- A pull-out key on top of a robotic mower. With it removed, the mower is dead and safe to turn over.
- It sits loosely in an open pocket, 18 mm deep. The pocket's floor is 45 mm long, 78 mm wide at the front and 76 mm at the rear; its walls lean outward by 1°, so the mouth is 0.6 mm larger each way. Datum: the floor and its front edge.
- Sensors under the floor look for a 6 × 3 mm disc magnet on the centre line, 36 mm from the front, its lower face 1.2 mm above the floor.
- A base 1.2 mm thick will close the key from below, so the magnet stays dry. Its tongue, 1.5 mm high, runs round 1.85 mm inside the floor's outline and enters the key's mouth.
- Wet or gloved fingers must get hold of it, yet it should hardly stand above the console.
- Sun, rain, hosing; 30,000 a year.

Fingers need something to pinch, but the key may hardly protrude. I sink the grip into the key: an upright bar about 10 mm thick runs from front to back right across a dish 7 mm deep. The top then stands only 0.5 mm above the console. The dish is just 28 mm long from front to back at the top, and 21 mm at its floor. A bar from side to side, even in the middle, would leave only 9 mm before and behind it at the top and 5 mm at the floor, and a bare fingertip, 10 mm thick or more, does not get down there. From front to back, the bar leaves about 24 mm on either side at the top and 20 mm at the floor, for finger and thumb. The grip with gloves is still to be tested.

The body is a hollow ASA moulding with 2 mm walls, open underneath; its sides thin to 1.5 mm at the lower edge. ASA keeps its colour in the sun. About 0.3 mm of clearance all round, and sides that taper downward, let it drop in and lift out without sticking.

The magnet goes in from below, into a 6.1 mm seat in a 9 mm boss that hangs from the top. The boss ends level with the body's lower edge, so the base closes both at once and the magnet lies right on it, 1.2 mm from the floor. Two shallow grooves run beside the dish.

CAD program (CadQuery, mm):

```python
"""Safety key, placed as in the mower: z points up and y to the rear; the pocket's floor lies at z = 233, its front edge at y = 157."""

import math
import cadquery as cq

DRAFT = 1
CONSOLE_TOP = 251
KEY, KEY_Z, KEY_DISH, KEY_GRIP = [(39, 157, 4), (38, 202, 4)], 233, [(30, 160, 8), (29, 190, 8)], [(5, 150, 0), (5, 200, 0)]  # the grip's outline runs past both ends of the dish
KEY_SEAM_X = 31.5
KEY_SEAM = (1, 0.5)
KEY_BASE_T = 1.2
KEY_MAGNET = (0, 193, KEY_Z + KEY_BASE_T)
MAGNET_D = 6
MAGNET_T = 3
MAGNET_SEAT = 6.1


def tan(degrees):
    return math.tan(math.radians(degrees))


def outline(half, by=0.0):
    """A whole outline from the front and rear corners (x, y, radius) of its +x half, moved outward."""
    (x0, y0, r), (x1, y1, _) = half
    slope = (x1 - x0) / (y1 - y0)
    side = by * math.hypot(1, slope)
    front, rear = (x0 + side - slope * by, y0 - by), (x1 + side + slope * by, y1 + by)
    sketch = cq.Sketch().polygon([front, rear, (-rear[0], rear[1]), (-front[0], front[1]), front])
    return sketch.vertices().fillet(r + by) if r else sketch


def slab(half, z0, z1, grow=0.0, draft=DRAFT):
    """An outline at z0, drawn to z1 and narrowing on the way."""
    end = outline(half, grow - abs(z1 - z0) * tan(draft))
    return (
        cq.Workplane("XY", origin=(0, 0, z0))
        .placeSketch(outline(half, grow), end.moved(cq.Location(cq.Vector(0, 0, z1 - z0))))
        .loft(ruled=True)
    )


def peg(d, z0, z1, at=(0, 0), draft=DRAFT):
    """A round boss, pin or hole, d across at z0 and narrowing toward z1."""
    length = abs(z1 - z0)
    cone = cq.Solid.makeCone(d / 2, d / 2 - length * tan(draft), length, cq.Vector(*at, z0), cq.Vector(0, 0, z1 - z0))
    return cq.Workplane(obj=cone)


def key_body(inside=0.0):
    """The safety key, dished on both sides of its grip."""
    top = CONSOLE_TOP + 0.5
    body = slab(KEY, top - inside, KEY_Z + KEY_BASE_T, -inside, -0.8 if inside else 0.8)
    grip = slab(KEY_GRIP, top - 8 - inside, top + 1, 0.6 - inside, 6)
    dish = slab(KEY_DISH, top + 1, top - 7 - inside, 1.1 * inside - 0.6, 25).cut(grip)
    return body.cut(dish)


def key_seam(x):
    top, middle = CONSOLE_TOP + 0.5, (KEY[0][1] + KEY[1][1]) / 2
    half = [(KEY_SEAM[0] / 2, middle - 30, 0), (KEY_SEAM[0] / 2, middle + 30, 0)]
    return slab(half, top, top - KEY_SEAM[1], draft=20).translate((x, 0, 0))


def magnet_seat(x, y, z, top):
    return peg(MAGNET_SEAT, z + MAGNET_T, z, (x, y), -DRAFT).union(peg(MAGNET_D - 1.5, z, top, (x, y), 0.8))


x, y, z = KEY_MAGNET
boss = (
    peg(MAGNET_D + 3, z, CONSOLE_TOP, (x, y), -0.8)
    .cut(magnet_seat(x, y, z, CONSOLE_TOP))
    .intersect(key_body(1))
)
key = (
    key_body()
    .cut(key_body(2))
    .union(boss)
    .cut(key_seam(-KEY_SEAM_X))
    .cut(key_seam(KEY_SEAM_X))
)

result = key
```
